This part joins a robot's wheel to its gearmotor. Distances are from the free end of the motor shaft.

The shaft is 6 mm in diameter, with a flat (5.5 over it) along its last 12 mm. A retaining clip, 11 across, ends 15.2 behind the shaft's end and turns with it, and a fixed bracket lies 17 behind. The wheel's hub has a hexagon socket, 12.15 across flats and 5 deep. The socket's floor must sit 7 beyond the shaft's end. The floor is 2.5 thick, with a 4.3 hole for an M4 x 8 screw from outside.

The motor stalls at 0.74 N m, and the wheel carries 7.4 N. Pupils fit the part with simple hand tools, and it should find its own position along the shaft. 4,000 a year, for dry rooms.

Hexagon bar, 12 mm across flats, already has the shape that the wheel's socket needs. The part is therefore sawn and turned from free-cutting C360 brass, and the hexagon is left as it comes over the last 7 mm. The rest is turned to 11 mm.

The 6 mm bore is 13 mm deep and stops on the shaft's end. That sets the position without measuring, and leaves 2.2 mm to the clip. From the other end an M4 thread runs through the remaining 7 mm. The wheel screw uses 5.5 mm of it and can't touch the shaft.

An M4 cross thread, 5.5 mm from the open end, puts a set screw well inside the flat. A 3 mm screw ends flush with the outside. It alone carries the torque: at stall, 740 / 1.25 = about 590 N on the edge of its 2.5 mm tip, so its hold needs a test.

The part in CadQuery (millimetres):

```python
"""Hex coupling. z = 0 is the bore's open end, 13 mm behind the shaft's free end, and z runs toward the wheel.
SHAFT_END and COUPLING_Z are measured from the back of the gearbox, where the motor joins it."""

import math
import cadquery as cq

BRACKET_T = 3
GEARBOX_L = 22
BOSS_H = 4
LEAD_IN = 0.3
SHAFT_D = 6
SHAFT_OUT = 16
COUPLING_GAP = 4
COUPLING_L = 20
COUPLING_D = 11
HEX_AF, HEX_L = 12, 7
SET_SCREW_AT = 5.5
WHEEL_SCREW = 4


def slope(angle):
    return math.tan(math.radians(angle))


SHAFT_END = GEARBOX_L + BOSS_H + SHAFT_OUT
COUPLING_Z = GEARBOX_L + BRACKET_T + COUPLING_GAP
COUPLING_BORE_L = SHAFT_END - COUPLING_Z  # the shaft's end stops on the bore's floor


def turned(profile):
    """A body of revolution about z from (radius, z) corners."""
    return cq.Workplane("XZ").polyline(profile).close().revolve(360, (0, 0, 0), (0, 1, 0))


corner = HEX_AF / 2 / math.cos(math.radians(30))
cone = (corner - COUPLING_D / 2) * slope(30)
outside = turned([(0, 0), (COUPLING_D / 2 - LEAD_IN, 0), (COUPLING_D / 2, LEAD_IN), (COUPLING_D / 2, COUPLING_L - HEX_L), (corner + 0.1, COUPLING_L - HEX_L + cone),
                  (corner + 0.1, COUPLING_L - cone), (COUPLING_D / 2, COUPLING_L), (0, COUPLING_L)])
bore = turned([(0, 0), (SHAFT_D / 2 + LEAD_IN, 0), (SHAFT_D / 2, LEAD_IN), (SHAFT_D / 2, COUPLING_BORE_L), (WHEEL_SCREW / 2, COUPLING_BORE_L), (WHEEL_SCREW / 2, COUPLING_L), (0, COUPLING_L)])
set_screw = cq.Workplane("XZ").center(0, SET_SCREW_AT).circle(WHEEL_SCREW / 2).extrude(-COUPLING_D)

result = (
    cq.Workplane("XY")
    .polygon(6, 2 * corner)
    .extrude(COUPLING_L)
    .intersect(outside)
    .cut(bore)
    .cut(set_screw)
)
```
